A small vacuum oven is heated by a bare wire wound as a helix round a crucible. Four upright rods hold the turns apart. One design of rod must serve all four places.

- Rod places: on a 36 mm circle, at 0, 90, 180 and 270°.
- End plates: tantalum, 90 mm apart between their inner faces. Each has a 3.25 mm blind hole per rod, 3 mm deep in one plate and 3.5 mm in the other.
- Wire: 0.6 mm tantalum, 9.5 turns at 8 mm pitch, lying on the rods' outer side. The helix starts at 45°, 7 mm from one plate, and rises toward 90°.
- Room: between the plates the crucible is at most 29.4 mm across, and the foil round the oven is 46 mm inside. This foil is tantalum too; it is welded to both end plates and holds them apart.
- Up to 30 V along the wire, which reaches about 1,200 °C (estimate). Little gas may be given off.
- The rods must be free to expand.
- Six ovens a machine, ten machines a year: 240 rods.

The rod must insulate at 1,200 °C in vacuum, which rules out metals and glass. Alumina does it. It is extruded, notched while still soft and then fired, because fired alumina could only be ground. Shrinkage in the kiln varies by about 1%, which is 1 mm on this length and more than the holes forgive. So the rod is fired over length, and a diamond wheel then cuts both ends, measured from the notches.

The rod is 3 mm thick and 96 mm long: 90 mm between the plates and 3 mm in each. The holes together allow 96.5 mm, so 0.5 mm is left for the rod to grow. Alone, that would be too little: at 1,200 °C from end to end the rod would grow 0.9 mm. But the foil that joins the plates gets hot too. At 600 °C it has moved them 0.3 mm apart, and 0.8 mm of room is enough until the rod averages about 1,050 °C. The rod should stay below that (estimate), as it touches the wire only in its notches and otherwise faces the cooler crucible and foil. On its circle it stands about 1.8 mm off the crucible at the closest.

The helix climbs 2 mm from one rod to the next, so four rods would seem to need four notch patterns. One is enough. The 19 notches are 4 mm apart, half the wire's pitch, and the row sits 1 mm off the rod's middle. Turning a rod end for end therefore shifts its notches by 2 mm. With every second rod upside down, each turn finds a notch, and every other notch stays empty.

Each notch runs right round, so the rod needs no turning to face the wire. It is 1 mm wide and 0.4 mm deep for the 0.6 mm wire, which leaves a 2.2 mm core.

The model, in build123d:

```python
"""Cell insulator."""

from build123d import *

OVEN_LENGTH = 90
INSULATOR_D = 3
INSULATOR_DEEP = 3
COIL_PITCH = 8
COIL_TURNS = 9.5
COIL_START = 45
NOTCH_W = 1
NOTCH_ROOT = 2.2
COIL_H = COIL_PITCH * COIL_TURNS
STAINLESS = "stainless steel 304L"
ALUMINA = "ceramic Al2O3"
PIECES = {}


def listed(entry):
    """Enters a piece in the parts list, under the name of its function."""
    def enter(make):
        folder = make.__name__.removeprefix("make_")
        words = [w.upper().replace("X", "x") if w[-1].isdigit() else w for w in folder.capitalize().split("_")]
        PIECES[" ".join(words)] = entry if "bought" in entry else {"folder": folder, **entry}
        return make
    return enter


def made(material=STAINLESS, finish="stainless", **more):
    return listed({"material": material, "finish": finish, **more})


def outline(points, plane=Plane.XY):
    area = sum(a[0] * b[1] - b[0] * a[1] for a, b in zip(points, [*points[1:], points[0]]))
    with BuildSketch(plane, mode=Mode.PRIVATE) as sketch:
        Polygon(*(points if area > 0 else points[::-1]), align=None)
    return sketch.sketch


def turn(points, arc=360, mode=Mode.ADD):
    """Feature: a half section of (radius, z), revolved about z."""
    revolve(outline(points, Plane.XZ), Axis.Z, arc, mode=mode)


INSULATOR_L = OVEN_LENGTH + 2 * INSULATOR_DEEP


@made(ALUMINA, "white")
def make_cell_insulator():
    """Notched at half the coil's pitch; every second rod stands the other way up, so the notches follow the helix."""
    first = COIL_PITCH * (90 - COIL_START) / 360 - COIL_H / 2
    notches = [first + k * COIL_PITCH / 2 for k in range(round(2 * COIL_TURNS))]
    notch = [(INSULATOR_D / 2, -NOTCH_W / 2), (NOTCH_ROOT / 2, -NOTCH_W / 2), (NOTCH_ROOT / 2, NOTCH_W / 2), (INSULATOR_D / 2, NOTCH_W / 2)]
    with BuildPart() as part:
        turn([(0, -INSULATOR_L / 2), (INSULATOR_D / 2, -INSULATOR_L / 2), *[(r, z + dz) for z in notches for r, dz in notch],
              (INSULATOR_D / 2, INSULATOR_L / 2), (0, INSULATOR_L / 2)])
    return part.part


result = make_cell_insulator()
```
